Two proximity switches tell a lathe whether its turret is locked. They need a common plate in which they can be set on the bench before it goes into the turret's oily well. Its origin is the plunger guide's axis; X points rearward, Y to the far side.

- Switches: M8 x 1 with 13 mm locknuts, at X = -38 and +38 mm. Their tips stand 16.4 and 21.4 mm below the well's floor, 0.6 mm from their targets; their range is 1 mm.
- Well: flat floor, 94 mm diameter.
- Guide: its 23.97 mm nose passes through the plate and centres it. Its shoulder clamps the plate 4 mm above the floor, with M5 screws at Y = -21.5 and +21.5 mm.
- Two posts for cable clips, with M4 studs 8 mm long, at 33.5 mm radius, 130 and 240 degrees from X toward Y. The floor is recessed 5 mm below them.
- 500 a year.

With a sensing range of 1 mm and a gap of 0.6 mm, the switches need a firm, flat reference. The plate lies directly on the well's floor, so both tips can be measured from its underside on the bench.

It is a disc of 4 mm S235 sheet, laser cut, tapped and zinc-plated. The thickness fills the space under the guide's shoulder. It gives each M8 x 1 switch four turns of thread, which its locknut then secures. The M4 studs reach 4 mm below the plate, inside the 5 mm recesses.

The 24.2 mm centre hole fits the guide's nose with about 0.1 mm a side. The rim is 93 mm in diameter and stays 0.5 mm off the wall, so the guide alone centres the plate. That diameter also supports the locknuts fully: their corners reach 38 + 7.5 = 45.5 mm from the centre, and the rim lies at 46.5 mm.

Two 5.5 mm holes pass the guide's screws.

The part in CadQuery (millimetres):

```python
"""Switch plate. Both lock switches are set in it on the bench; the plunger guide centres it and clamps it to the floor of the well."""

from math import cos, radians, sin
import cadquery as cq

CLEAR = {4: 4.5, 5: 5.5, 6: 6.6, 8: 9}


def polar(r, angle):
    return r * cos(radians(angle)), r * sin(radians(angle))


WELL_SEAT = 94
GUIDE_D = 24
SWITCH_PLATE_D, SWITCH_PLATE_T = WELL_SEAT - 1, 4
GUIDE_SCREWS = [(0, -21.5), (0, 21.5)]
LOCK_SWITCHES = [(-38, 0), (38, 0)]
CLIPS = {"Small clip": 240, "Large clip": 130}
POST_R = 33.5
POSTS = [polar(POST_R, angle) for angle in CLIPS.values()]

result = (
    cq.Workplane("XY")
    .circle(SWITCH_PLATE_D / 2)
    .circle((GUIDE_D + 0.2) / 2)
    .extrude(SWITCH_PLATE_T)
    .faces(">Z")
    .workplane(origin=(0, 0, 0))
    .pushPoints(GUIDE_SCREWS)
    .hole(CLEAR[5])
    .pushPoints(LOCK_SWITCHES)
    .hole(8)
    .pushPoints(POSTS)
    .hole(4)
)
```
